At the end of each arm of a spraying drone, an open-bottomed aluminium cup holds the motor's electronic speed controller. This part closes the cup from below.

- The cup is 82 mm outside with a 2 mm wall. Four round ribs of 8 mm, centred at radius 39.5 on the diagonals, have M3 threads.
- The controller, 54 x 32 mm, lies in the middle with its long side along the arm. It is held by heat-conducting tape on this part alone, and has no other way to lose its heat.
- The arm rises outward by 6.5°, so water collects on the side toward the hub.
- Rotor wash blows over the underside in flight.
- Spray mist and nightly rinsing.
- 1,600 a year.

Because the controller's heat can only leave through this part, a plastic lid is out. A flat aluminium sheet in the rotor wash serves as both lid and cooler. I take 1.21 mm 5052, laser-cut and anodised; there is nothing to bend.

The outline follows the cup: an 82 mm disc with four rounded lobes, 87 mm over all. The sheet covers the ribs and leaves no ledge that would hold water. The lobes run into the disc with 3.3 mm radii.

Four 3.4 mm holes take the M3 screws. A fifth hole of the same size is the drain. It lies 35 mm from the centre on the hub side, which is the low side in flight. The controller ends at 27 mm, so the drain is clear of it and its tape.

CAD program (FreeCAD, mm):

```python
"""Cup cover."""

import math
import FreeCAD as App
import Part
from FreeCAD import Vector

M3_CLEAR = 3.4
CORNER = 3.3  # inside corners, to match the milled cup
CUP_D = 82
RIB_R = 39.5
RIB_D = 8
COVER_T, DRAIN_X = 1.21, -35  # the drain lies on the cup's low side


def turned(point, angle):
    c, s = math.cos(math.radians(angle)), math.sin(math.radians(angle))
    return Vector(point.x * c - point.y * s, point.x * s + point.y * c, 0)


def polar(radius, angle):
    return turned(Vector(radius, 0, 0), angle)


def holes(points, d):
    """Round holes through the cover."""
    return [Part.makeCylinder(d / 2, COVER_T + 2, p - Vector(0, 0, 1)) for p in points]


RIBS = [polar(RIB_R, 45 + 90 * k) for k in range(4)]


def ribbed_disc():
    # one rib on the x axis, with the corner arc on its +y side
    disc_r, rib_r = CUP_D / 2, RIB_D / 2
    to_disc, to_rib = disc_r + CORNER, rib_r + CORNER
    a = math.degrees(math.acos((to_disc**2 + RIB_R**2 - to_rib**2) / (2 * to_disc * RIB_R)))
    rib = Vector(RIB_R, 0, 0)
    centre = polar(to_disc, a)
    on_disc = polar(disc_r, a)
    on_rib = rib + (centre - rib) * (rib_r / to_rib)
    inward = (on_disc + on_rib) * 0.5 - centre
    middle = centre + inward * (CORNER / inward.Length)
    tip = Vector(RIB_R + rib_r, 0, 0)

    def low(p):
        return Vector(p.x, -p.y, 0)

    edges = []
    for k in range(4):
        angle = 45 + 90 * k
        arcs = [
            (low(on_disc), low(middle), low(on_rib)),
            (low(on_rib), tip, on_rib),
            (on_rib, middle, on_disc),
            (on_disc, polar(disc_r, 45), turned(low(on_disc), 90)),
        ]
        for arc in arcs:
            edges.append(Part.Arc(*[turned(p, angle) for p in arc]).toShape())
    return Part.Face(Part.Wire(edges))


cover = ribbed_disc().extrude(Vector(0, 0, COVER_T))
cover = cover.cut(holes(RIBS + [Vector(DRAIN_X, 0, 0)], M3_CLEAR))

result = cover
Part.show(result)
```
